- Carries the front left of a router gantry on its guide tube and guides the drive belt round the motor's pulley.
- Datum: x outward from the tube's axis, y forward from the pulley's axis, z up from the table. The pulley is at x = 9.
- Tube: 30 mm, z = 19. Two 608 bearings run on its upper flanks at 45 degrees, on M8 x 40 bolts.
- Side plate above: underside at z = 64 up to y = 34, and at z = 38 behind y = −23. M5 nuts at (−3, 28), (21, 28) and (21, −32); key slots at x 4 to 14, y −21 to −13.5 and 13.5 to 21.
- Two belt idlers, 18 mm over flanges and 14 mm high, bore 5: x = 23, y = ±9.5, z = 49.5. Each takes up to 115 N.
- End stop: a flat face at y = 71, with a home switch above it.
- Wheels: 50 N down, 41 N sideways.
- The plate's motor deck reaches 65 °C.
- 1,000 a year.

Two jobs meet here, so I make one piece: a V astride the tube in front, and a cradle that runs back under the motor.

The bearings' bolts cross above the tube. Each carries its nut where they cross, so I set the bearings 16 mm apart along the tube: the nuts' pockets, 13.3 mm across flats, keep a 2.7 mm wall between them. A round pod covers the inner bearing, and the body clears the tube by 2.7 mm or more.

The cradle has a roof and a floor, which hold each idler's axle at both ends; 115 N on an overhung M5 screw would tilt the idler and walk the belt off. Its round wall leads the belt's end about the pulley during threading. Two keys take the belt's pull, so the three M5 screws, 60 mm apart along the plate, only clamp.

It lies against the warm deck, hence PETG. It is printed on its front face, the stop, which comes out flat. The switch's screws sit in slots, for setting the trip point.

CAD program (CadQuery, mm):

```python
"""Left front wheel block.

The pulley's axis is at y = 117 here. x runs outward until the last step mirrors the part; in the result, outward is -x.
"""

import math
import cadquery as cq

X, Y, Z = cq.Vector(1, 0, 0), cq.Vector(0, 1, 0), cq.Vector(0, 0, 1)
CLEAR = {2: 2.4, 5: 5.5, 8: 8.4}  # clearance holes
SINK = {5: 10.5}  # counterbores, with room for the driver or socket
NUT = {2: (4, 1.6, 1.6), 5: (8, 4.7, 6.2), 8: (13, 6.8, 9.2)}  # ISO 4032 for M2, else ISO 7040: across flats, hexagon's height, whole height
NUT_PLAY = 0.3
LEAD_IN = 0.6
BEARING_RING = 12.5
BEARING_D = 22
BEARING_W = 7
BEARING_GAP = 1  # round the outer ring in its pocket
DECK = 6
PULLEY_HUB = 6
PULLEY_FACE = 11
PULLEY_AT = 8  # hub from the motor's face
BELT_DROP = PULLEY_AT + PULLEY_HUB + 1 + PULLEY_FACE / 2  # middle of the belt from the motor's face
IDLER_D, IDLER_FLANGE, IDLER_W, IDLER_SLEEVE = 12, 18, 14, 8
IDLER_SPREAD, IDLER_OFFSET = 9.5, 14  # idlers from the pulley, along and across the belt
IDLER_ROOF, IDLER_FLOOR, IDLER_GAP, PULLEY_ROOM = 3.7, 4.5, 1, 16  # what holds an idler's axle under its head and over its nut
BELT_OFFSET = IDLER_OFFSET + IDLER_D / 2  # belt's back from the pulley's axis
SWITCH_T = 6.4
SWITCH_HOLES = 9.5
SWITCH_PRESSED = 8.4  # striker from the screw holes at the hard stop; each switch is set to trip 0.7 before it, and bears 0.8
SWITCH_SET, SWITCH_WALL = 1.2, 3  # its slots allow so much each way, for 0.8 of scatter in the switch and 0.2 in the print
TUBE_D = 30
PLATE_FOOT = 38
TOWER_FRONT = 94
HOUSING_Z = (64, 135)
HOUSING_X = -12
MOTOR_X = 9
Y_MOTOR_Y, Y_MOTOR_Z = 117, HOUSING_Z[0] + DECK
Y_BELT_X, Y_BELT_Z = MOTOR_X + BELT_OFFSET, Y_MOTOR_Z - BELT_DROP
BELT_WAY_X, BELT_WAY_Z = Y_BELT_X - 1, (Y_BELT_Z - 6, Y_BELT_Z + 6)
FRONT_Y = (138, 188)
FRONT_AXLES = (176, 160)  # outer and inner bearing of a V pair
SHELF_X = 4
POD_AXIS, POD_Y, POD_R, POD_NOSE_R, POD_SIDE = (-2, 36), 154, 32, 17, -31  # a pod over the inner bearing, widest at this y
FRONT_BOLTS = (-3, 21)
FRONT_BOLT_Y = 145
TAIL_BOLT_Y = 85
CRADLE_X, CRADLE_FOOT, TAIL_X, TAIL_END = 31, 29, 15, 77  # the front wheel block runs back under the Y motor
KEY_X = (4, 14)
KEY_YS = (96, 130.5)
KEY_L = 7.5
KEY_H = 3
Y_SWITCH_X = 18
GUIDE_Z = 19
KEEL_APEX = GUIDE_Z + (BEARING_W / 2 + BEARING_GAP) * math.sqrt(2)


def seat(point, way, across):
    """A place at point, with its z along way and its x along across."""
    return cq.Plane(cq.Vector(point), across, way)


def block(x, y, z, at="XY"):
    """A box between two values of x, y and z."""
    return (
        cq.Workplane(at)
        .workplane(offset=z[0])
        .moveTo(sum(x) / 2, sum(y) / 2)
        .rect(x[1] - x[0], y[1] - y[0])
        .extrude(z[1] - z[0])
    )


def hole(at, d, start, end):
    """A hole that lies flat on the printer, whose upward way is -y; it gets a roof of 45 degrees."""
    r, ridge = d / 2, 0.55 * d
    c = r / math.sqrt(2)
    return (
        cq.Workplane(seat(at.origin, at.zDir, -Y))
        .workplane(offset=start)
        .moveTo(c, -c)
        .threePointArc((-r, 0), (c, c))
        .lineTo(ridge, r * math.sqrt(2) - ridge)
        .lineTo(ridge, ridge - r * math.sqrt(2))
        .close()
        .extrude(end - start)
    )


def prism(plane, points, start, end):
    """A polygon, extruded between two heights over its plane."""
    return cq.Workplane(plane).workplane(offset=start).polyline(points).close().extrude(end - start)


def polar(r, degrees, centre=(0, 0)):
    return centre[0] + r * math.cos(math.radians(degrees)), centre[1] + r * math.sin(math.radians(degrees))


class Bolt:
    def __init__(self, at, d, length, grip):  # at: under the head; grip: from there to the nut
        self.at, self.d, self.length, self.grip = at, d, length, grip


def bolt_hole(part, bolt, sunk=0, pocket=0):
    """Clearance hole; a counterbore; a hexagon pocket behind the nut."""
    part = part.cut(hole(bolt.at, CLEAR[bolt.d], 0, -bolt.length - 1))
    if sunk:
        part = part.cut(hole(bolt.at, SINK[bolt.d], 0, sunk))
    if pocket:
        flats = NUT[bolt.d][0] + NUT_PLAY
        part = part.cut(
            cq.Workplane(bolt.at)
            .workplane(offset=-bolt.grip - pocket)
            .polygon(6, 2 * flats / math.sqrt(3))
            .extrude(pocket)
        )
    return part


def switch_slot(part, bolt, trap):
    """A switch's screw in a slot along x; a channel in which its nut slides and can't turn."""
    at, flats, tall = bolt.at, NUT[bolt.d][0] + NUT_PLAY, NUT[bolt.d][2] + NUT_PLAY
    d, depth = CLEAR[bolt.d], -bolt.length - 2
    part = part.cut(block((-SWITCH_SET, SWITCH_SET), (-d / 2, d / 2), (depth, 0), at))
    for k in (-1, 1):
        part = part.cut(hole(seat(at.origin + at.xDir * (k * SWITCH_SET), at.zDir, at.xDir), d, 0, depth))
    return part.cut(
        block((-SWITCH_SET - flats / math.sqrt(3), trap), (-flats / 2, flats / 2), (-bolt.grip - tall, -bolt.grip), at)
    )


def idler_lands(part, bolt):
    """The idler's sleeve stands between two lands, and its axle is held on both sides."""
    middle = bolt.at.origin - Z * (IDLER_ROOF + IDLER_W / 2)
    for k in (-1, 1):
        part = part.union(
            cq.Workplane(
                obj=cq.Solid.makeCone(
                    IDLER_SLEEVE / 2, IDLER_SLEEVE / 2 + IDLER_GAP, IDLER_GAP, middle + Z * (k * IDLER_W / 2), Z * k
                )
            )
        )
    return part


def through_bolt(axle, head, nut):
    """An M8 x 40 through a bearing, with its head and its nut so far from the bearing's middle."""
    return Bolt(seat(axle.origin + axle.zDir * head, axle.zDir, axle.xDir), 8, 40, head + nut)


def idler_axle(x, y, z):
    return Bolt(seat((x, y, z + IDLER_W / 2 + IDLER_ROOF), Z, X), 5, 30, IDLER_ROOF + IDLER_W + IDLER_FLOOR)


def vee_axles(ys):
    """Two bearings astride the guide tube, an outer and an inner one; their z points at the bolt's head."""
    axles = []
    for k, y in zip((1, -1), ys):
        out, head = cq.Vector(k, 0, 1).normalized(), cq.Vector(k, 0, -1).normalized()
        axles.append(seat(cq.Vector(0, y, GUIDE_Z) + out * ((TUBE_D + BEARING_D) / 2), head, out))
    return axles


FRONT_FIXING = [Bolt(seat((x, FRONT_BOLT_Y, HOUSING_Z[0] - 10), -Z, Y), 5, 25, 16) for x in FRONT_BOLTS]
TAIL_FIXING = Bolt(seat((FRONT_BOLTS[1], TAIL_BOLT_Y, CRADLE_FOOT), -Z, Y), 5, 25, 16)
Y_IDLERS = [idler_axle(MOTOR_X + IDLER_OFFSET, Y_MOTOR_Y + k * IDLER_SPREAD, Y_BELT_Z) for k in (-1, 1)]
ROLLERS = [(axle, through_bolt(axle, BEARING_W / 2, 24)) for axle in vee_axles(FRONT_AXLES)]
# two M2 screws through the switch and its wall; their x points at the striker
Y_SWITCH_FIXING = [
    Bolt(
        seat((Y_SWITCH_X + k * SWITCH_HOLES / 2, FRONT_Y[1] - SWITCH_PRESSED, HOUSING_Z[0] + SWITCH_T), Z, Y),
        2, 12, SWITCH_T + SWITCH_WALL,
    )
    for k in (-1, 1)
]


def keel(ys, top):
    """A V astride the guide tube, with a bearing on each flank."""
    apex = KEEL_APEX
    section = [(BELT_WAY_X, apex + BELT_WAY_X), (BELT_WAY_X, top), (SHELF_X, top), (SHELF_X, apex + SHELF_X)]
    guide = cq.Workplane("XZ", origin=(0, ys[0], GUIDE_Z)).circle(TUBE_D / 2 + 3).extrude(ys[0] - ys[1])
    part = prism("XZ", section, -ys[1], -ys[0]).union(pod()).cut(guide)
    for axle, _ in ROLLERS:
        foot = axle.origin - axle.zDir * (BEARING_W / 2 + BEARING_GAP)
        part = part.union(
            cq.Workplane(
                obj=cq.Solid.makeCone(BEARING_RING / 2 + 0.5, BEARING_RING / 2 - 0.5, BEARING_GAP, foot, axle.zDir)
            )
        )
    return part


def pod():
    """The inboard half of the left front block: a round nose with a cheek over the inner bearing."""
    (x, z), (rear, toe), top = POD_AXIS, FRONT_Y, HOUSING_Z[0]
    cheek = GUIDE_Z - BEARING_W / 2 * math.sqrt(2)
    section = [
        (SHELF_X, KEEL_APEX + SHELF_X), (0, KEEL_APEX), (0, cheek),
        (POD_SIDE, cheek - POD_SIDE), (POD_SIDE, top), (SHELF_X, top),
    ]
    return (
        cq.Workplane("YZ", origin=(x, 0, 0))
        .moveTo(2 * POD_Y - toe, z + POD_NOSE_R)
        .threePointArc((POD_Y, z + POD_R), (toe, z + POD_NOSE_R))
        .lineTo(toe, z)
        .lineTo(2 * POD_Y - toe, z)
        .close()
        .revolve(360, (0, z, 0), (1, z, 0))
        .intersect(prism("XZ", section, -toe, -rear))
        .cut(hole(ROLLERS[1][0], BEARING_D + 2 * BEARING_GAP, -BEARING_W / 2 - BEARING_GAP, BEARING_W))
    )


def cradle():
    """A beam under the Y motor's deck, clear of the guide tube: a wall, a roof and a floor round the pulley and both idlers."""
    top, rear, rise = HOUSING_Z[0], TOWER_FRONT + 0.3, PLATE_FOOT - CRADLE_FOOT
    toe, flare = FRONT_Y[0] + BELT_WAY_Z[1] - CRADLE_FOOT, CRADLE_X - BELT_WAY_X
    reach, half, funnel = IDLER_FLANGE / 2 + IDLER_GAP, IDLER_W / 2 + IDLER_GAP, polar(PULLEY_ROOM / 2, 225, (MOTOR_X, Y_MOTOR_Y))
    wall, end = MOTOR_X + IDLER_OFFSET - reach, Y_MOTOR_Y + IDLER_SPREAD + reach
    bay = [(CRADLE_X, rear), (CRADLE_X, end), (wall, end), (wall, Y_MOTOR_Y), funnel, (wall, sum(funnel) - wall), (wall, rear)]
    beam = [
        (HOUSING_X, PLATE_FOOT), (TAIL_X - rise, PLATE_FOOT), (TAIL_X, CRADLE_FOOT),
        (CRADLE_X, CRADLE_FOOT), (CRADLE_X, top), (HOUSING_X, top),
    ]
    part = (
        prism("XZ", beam, -toe, -rear)
        .cut(prism("YZ", [(FRONT_Y[0], CRADLE_FOOT), (toe, CRADLE_FOOT), (toe, BELT_WAY_Z[1])], HOUSING_X, CRADLE_X))
        .cut(prism("XY", [(CRADLE_X, FRONT_Y[0]), (CRADLE_X, toe), (BELT_WAY_X, toe), (BELT_WAY_X, FRONT_Y[0] + flare)], CRADLE_FOOT, top))
        .union(block((TAIL_X, CRADLE_X), (TAIL_END, rear), (CRADLE_FOOT, PLATE_FOOT)))  # a tail under the plate's foot, for the third screw
    )
    for y in KEY_YS:
        part = part.union(prism("YZ", [(y, top), (y + KEY_L, top), (y + KEY_L - KEY_H, top + KEY_H), (y, top + KEY_H)], *KEY_X))
    return (
        part.edges(">Z and |Y")
        .chamfer(LEAD_IN)
        .cut(prism("XY", bay, Y_BELT_Z - half, Y_BELT_Z + half))
        .cut(block((BELT_WAY_X, CRADLE_X), (rear, toe), BELT_WAY_Z))
        .cut(hole(seat((MOTOR_X, Y_MOTOR_Y, 0), Z, X), PULLEY_ROOM, Y_BELT_Z - half, top))  # its wall leads the belt's end round the pulley
    )


def front_wheel_block():
    top = HOUSING_Z[0]
    part = keel(FRONT_Y, top).union(cradle())
    for bolt in Y_IDLERS:
        part = idler_lands(part, bolt)
        part = bolt_hole(part, bolt, sunk=DECK, pocket=CRADLE_FOOT)
    for _, bolt in ROLLERS:
        part = bolt_hole(part, bolt, pocket=60)
    for bolt in FRONT_FIXING:
        part = bolt_hole(part, bolt, sunk=top)
    part = bolt_hole(part, TAIL_FIXING)
    for bolt in Y_SWITCH_FIXING:
        part = switch_slot(part, bolt, trap=SWITCH_PRESSED)
    return part


result = front_wheel_block().mirror("YZ")
```
